On a robotic mower this part carries the ASA bumper, to which it is joined for good, and closes the sides beside the blades. It hangs under the flat chassis and slides back 14 mm in a collision of 1.3 J. Datum is the chassis underside above the drive axle. Four posts of 7.6 mm hang down at 470 mm ahead, ±49, and 329 mm ahead, ±154; each ends 3.6 mm down in a 12 mm washer. Two springs, 11 mm thick and 32 mm long, lie 508 to 476 mm ahead at ±33, 5.8 mm down, and push with up to 40 N each. Each bears at its rear end on a chassis tab 3 mm thick and 9 mm long, which reaches 14.3 mm down. Switches inside the chassis, 472 mm ahead at ±20, look for 6 x 3 mm magnets. The bumper's lower edge is 47 mm down, 533 mm ahead at the front and ±200 to ±209 at the flanks. Two trim inserts rest on this part 8 mm down, held by 3.5 mm screws from below at 502 mm ahead, ±105, and 331 mm ahead, ±187. Casters sweep 66 mm round axes 410 mm ahead, ±116. The cutter's shield, 116 mm in radius, stands 222 mm ahead in the middle and swings to 66 mm left of it; its blades run 44 to 84 mm down. Mud, sun and 60,000 a year.

The skirt is moulded in ASA, the bumper's own material, so the two can be welded ultrasonically. Small ribs centre the bumper for that. A ridge along the middle of the rim under the bumper, 0.9 mm wide at its foot and 0.45 mm high, melts first and flows into the joint; a flat rim would heat unevenly and hold only in patches. The ridge leaves out the notch for the bumper's gate and the rim's bend on each flank.

Three hollow towers with 2.5 mm walls rise from a 3.5 mm floor to the chassis. Their 3 mm roofs slide between the chassis and the washers with 0.6 mm of play. The two front slots are 22 x 8.6 mm: on posts of 7.6 mm that gives just over 14 mm of travel, and their ends stop it. The side slots are 1 mm wider, so that they carry weight without fighting the front pair over guidance. The side towers' inner walls stand 143.5 mm outside for the same reason: that leaves the side washers 2 mm, of which the rounding under the roofs takes 1 mm and the slots' own play the other. At 145 mm the washers would have only 0.5 mm, no more than the front slots' play, and the rounding would take that up.

Pockets in the front tower hold the springs squeezed while the bumper goes on, and slots behind them let the chassis reach the spring ends. Two round seats hold the magnets. The side towers are cut back low down on their inner side, where the casters and the cutter swing. Beside the blades the rim drops to 73 mm below the chassis. At the lowest cut the blades run 11 mm under it, and there only the comb of the cutter's own shield surrounds them.

The model, in build123d:

```python
"""Bumper skirt. x points to the rear from the drive axle, y to the mower's right and z up; the chassis underside lies at z = 126."""

from math import acos, cos, radians, tan
from build123d import *

CUT, KEEP = Mode.SUBTRACT, Mode.INTERSECT
SIDE = Plane.XZ  # a side view: x to the right, z up; its normal points to -y


def both(half):
    """A list of (x, y, ...) and its mirror image across the mower's middle."""
    return [*half, *((p[0], -p[1], *p[2:]) for p in reversed(half) if p[1])]


def oblong(x0, x1, y0, y1, r=0):
    return [(x0, y0, r), (x1, y0, r), (x1, y1, r), (x0, y1, r)]


def outline(corners, z=0, inset=0):
    """The closed outline through corners (x, y, radius) at height z, moved inward by inset."""
    at = [Vector(c[0], c[1], z) for c in corners]
    hand = 1 if sum(at[k - 1].cross(at[k]).Z for k in range(len(at))) > 0 else -1
    bends = []
    for k, c in enumerate(corners):
        come, go = (at[k] - at[k - 1]).normalized(), (at[(k + 1) % len(at)] - at[k]).normalized()
        way = 1 if come.cross(go).Z > 0 else -1
        half = acos(max(-1, min(1, come.dot(go)))) / 2
        inward = (go - come).normalized()
        tip = at[k] + inward * (way * hand * inset / cos(half))
        r = max(c[2] - way * hand * inset, 0.3) if len(c) > 2 and c[2] else 0
        bends.append((tip - come * (r * tan(half)), tip + inward * (r / cos(half) - r), tip + go * (r * tan(half))) if r else (tip,))
    edges = []
    for k, bend in enumerate(bends):
        edges += [Edge.make_three_point_arc(*bend)] if len(bend) == 3 else []
        edges.append(Edge.make_line(bend[-1], bends[(k + 1) % len(bends)][0]))
    return Wire(edges)


def faceted(*sections):
    """A body with flat faces through sections, each a list of corners."""
    walls = [[low[k - 1], low[k], high[k], high[k - 1]] for low, high in zip(sections, sections[1:]) for k in range(len(low))]
    return Solid(Shell([Face(Wire.make_polygon(corners)) for corners in (sections[0], *walls, sections[-1])])).fix()


def stack(corners, levels):
    """A body over one outline, through levels (z, inset)."""
    outlines = [outline(corners, z, inset) for z, inset in levels]
    if any(len(c) > 2 and c[2] for c in corners):
        return Solid.make_loft(outlines, ruled=True)
    return faceted(*([edge @ 0 for edge in wire.edges()] for wire in outlines))


def prism(corners, z0, z1, inset=0, draft=1):
    """An outline at z0, drawn to z1 and narrowing that way by its draft."""
    if not draft:
        return Solid.extrude(Face(outline(corners, z0, inset)), (0, 0, z1 - z0))
    return stack(corners, [(z0, inset), (z1, inset + abs(z1 - z0) * tan(radians(draft)))])


def across(corners, y0, y1, inset=0, draft=0):
    """A side view's outline (x, z, radius), drawn from y0 to y1."""
    return SIDE * prism(corners, -y0, -y1, inset, draft)


def block(x0, x1, y0, y1, z0, z1, r=0, draft=0):
    return prism(oblong(min(x0, x1), max(x0, x1), min(y0, y1), max(y0, y1), r), z0, z1, 0, draft)


def rod(start, end, d, draft=0):
    """A round post, pin or hole of diameter d at its start, narrowing by its draft."""
    way = Vector(end) - Vector(start)
    plane = Plane(Vector(start), z_dir=way)
    if not draft:
        return Solid.make_cylinder(d / 2, way.length, plane)
    return Solid.make_cone(d / 2, d / 2 - way.length * tan(radians(draft)), way.length, plane)


def posts(spots, d, z0, z1, draft=1):
    return [rod((p[0], p[1], z0), (p[0], p[1], z1), d, draft) for p in spots]


def corners_of(body, where):
    """The edges in which two faces meet at an angle, and whose middle passes the test where."""
    normals = {}
    for face in body.faces():
        for edge in face.edges():
            if where(edge @ 0.5):
                normals.setdefault(edge, []).append(face.normal_at(edge @ 0.5))
    return [edge for edge, ways in normals.items() if ways[0].get_angle(ways[-1]) > 35]


def rounded(body, r, where):
    return body.fillet(r, corners_of(body, where))


def level(*heights):
    return lambda p: any(abs(p.Z - z) < 0.01 for z in heights)


wall, thin_wall = 3.5, 2.5
corner_r = 1.5
bumper_plan = both([(-533, 131, 100), (-415, 200, 120), (-150, 209)])  # the bumper's outline at its lower edge
bumper_hem = 79
bumper_draft = 3
skirt_hem = [(-560, 66), (-355, 66, 4), (-342, 53, 6), (-228, 55, 10), (-178, 79)]
skirt_top = [(-178, 95.1), (-216, bumper_hem, 10), (-560, bumper_hem)]
skirt_panel, panel_proud = [(-379, 89), (-335, 45), (-150, 45), (-150, 100), (-379, 100)], 0.6  # the raised field on each flank
insert_screws = [(-502, 105), (-331, 187)]
insert_seat_z = 118
gate_room = 0.6  # left free for the scar of the bumper's gate
ridge_size, ridge_end, rim_slope = (0.9, 0.45), -184, 23  # the weld's ridge: width at its foot and height; its rear end, just short of the bumper's; the rim's rise behind its bend, in degrees
bond = 0.05  # the glue line round a magnet
magnet_seat = 6 + 2 * bond
bumper_travel, mount_z = 14, 122.4  # the switches open after 3; in the rest the motors and the springs stop the mower from 0.4 m/s
front_mount, side_mount = oblong(-512, -459, -60, 60, 6), oblong(-353, -319, 143.5, 176, 5)  # the side washers have 2 to the inner walls: the rounding and the slots' play
mount_corner_r = 1  # at their feet and under their tops
side_relief = (165, 108, 3.5)  # inboard of this y and under this z the side mounts make room for caster and cutter; the lean of its edges
bumper_screws, bump_spots = both([(-470, 49), (-329, 154)]), both([(-472, 20)])
bumper_magnets = [(x + 2.5, y) for x, y in bump_spots]  # at rest already past the middle of its switch, so that a short push opens it
bumper_spring_y, bumper_spring_x, bumper_spring_z = 33, (-508, -476), 120.2
spring_tab = (9, 3, 3)  # the chassis tab behind a spring: length, thickness, and the height of its ramp
bumper_spring = (11, 1.2, bumper_spring_x[1] - bumper_spring_x[0])


def mount_towers(depth=0):
    """The three hollow towers that hang on the chassis, and the four hollow posts that carry the inserts."""
    low, plans = skirt_hem[0][1] - bool(depth), [front_mount, side_mount, [(x, -y, r) for x, y, r in side_mount]]
    towers = [stack(plan, [(low, depth - 1), (mount_z + wall - 1.2 * depth, depth)]) for plan in plans]
    return towers + posts(both(insert_screws), 15 - 2 * depth, low, insert_seat_z - depth * wall / thin_wall, 1)


def side_reliefs():
    y, z, lean = side_relief
    return [block(-365, -305, s * 130, s * y, skirt_hem[0][1] - 2, z, draft=lean) for s in (-1, 1)]


def spring_troughs(grow=0):
    """A pocket holds each spring squeezed while the bumper is fitted; the chassis tab comes down behind it, in a slot."""
    (x0, x1), r, (long, thick, ramp), top = bumper_spring_x, bumper_spring[0] / 2, spring_tab, mount_z + wall - grow
    pocket = lambda y: prism(oblong(x0 - 0.1, x1 + 1.5, y - r - 0.3, y + r + 0.3), top, bumper_spring_z - r - 0.1 - grow, -grow, 0.6)
    slot = lambda y: prism(oblong(x1 - bumper_travel - 1, x1 + long + 1, y - thick / 2 - 0.7, y + thick / 2 + 0.7), top, bumper_spring_z - r - ramp - 0.7 - grow, -grow, 0.6)
    return [pocket(y) + slot(y) for y in (-bumper_spring_y, bumper_spring_y)]


def skirt_room(inset=0):
    return stack(bumper_plan, [(45, wall + 0.3 + inset), (skirt_hem[0][1] + 1.5, wall + 0.6 + inset), (100, wall - 0.6 + inset)])


def gate_notch(grow=0):
    """Room in the skirt's rim for the scar of the bumper's gate."""
    return block(-600, bumper_plan[0][0] + 8, -5 - grow, 5 + grow, bumper_hem + 1, bumper_hem - gate_room - grow, draft=10)


def weld_ridges():
    """The ridge that melts, along the middle of the bumper's lower edge; it leaves out the gate's notch and the rim's bends."""
    (wide, high), (bend, z, _) = ridge_size, skirt_top[1]
    side = lambda half: stack(bumper_plan, [(z - high / 2, wall / 2 - half * 13 / 9), (z + high, wall / 2 - half / 9)])  # its slopes run on into the rim
    ring = side(wide / 2) - side(-wide / 2)
    rising = ring.rotate(Axis((bend, 0, z), (0, -1, 0)), rim_slope)
    left = [part & block(x0, x1, -250, -6, z - 5, z + 20) for part, x0, x1 in ((ring, -560, bend - 4), (rising, bend + 4, ridge_end))]
    return left + [part.mirror(Plane.XZ) for part in left]


low, room, towers, hollows = skirt_hem[0][1], skirt_room(), mount_towers(), mount_towers(thin_wall)
on_floor, ceiling = level(low + wall), level(mount_z + wall - 1.2 * thin_wall)
outside = lambda proud: stack(bumper_plan, [(45, 1.2 - proud), (100, -0.7 - proud)])
with BuildPart() as floors:
    add([prism(both([(-540, 125), (-492, 118, 10), (-487, 70, 8), (-470, 59)]), low, low + wall, draft=0)]
        + [block(-357, -315, s * 155, s * 220, low, low + wall, 5) for s in (-1, 1)])
    add(skirt_room(-1), mode=KEEP)
with BuildPart() as locators:  # ribs that centre the bumper for welding
    add([block(-540, -524, y - 1, y + 1, low + 1, bumper_hem + 5, draft=0.6) for y in (-66, 66)] + [block(-345, -343, s * 193.5, s * 220, low + 1, bumper_hem + 5, draft=0.6) for s in (-1, 1)])
    add(block(-600, 0, -250, 250, bumper_hem - 0.5, 100) - prism(bumper_plan, bumper_hem - 1, 100, wall + 0.1, bumper_draft), mode=CUT)
    add(skirt_room(-1), mode=KEEP)
with BuildPart() as skirt:
    add([outside(0), outside(panel_proud) & across(skirt_panel, -300, 300)])
    add(room, mode=CUT)
    add(across(skirt_hem + skirt_top, -300, 300) - gate_notch(), mode=KEEP)
    add(floors.part)
    fillet(corners_of(skirt.part, lambda p: on_floor(p) and room.shell().distance_to(p) < 0.01), corner_r)
    add(towers)
    fillet(corners_of(skirt.part, lambda p: on_floor(p) and any(tower.is_inside(p, 0.01) for tower in towers)), mount_corner_r)
    add(locators.part)
    add([rounded(hollow.cut(*spring_troughs(2)), mount_corner_r, ceiling) for hollow in hollows[:3]] + hollows[3:] + spring_troughs() + side_reliefs(), mode=CUT)
    with BuildSketch(Plane.XY.offset(mount_z - 1)):
        for x, y in bumper_screws:  # the front slots guide and stop the bumper, the side ones only carry it
            with Locations((x - bumper_travel / 2, y)):
                SlotOverall(*((bumper_travel + 8, 8.6) if x == bumper_screws[0][0] else (bumper_travel + 8.6, 9.6)))
        with Locations(bumper_magnets):
            Circle(magnet_seat / 2)
    extrude(amount=6, mode=CUT)
    add(posts(both(insert_screws), 4, insert_seat_z - 5, insert_seat_z, 0), mode=CUT)
    for ridge in weld_ridges():
        add(ridge)

result = skirt.part
```
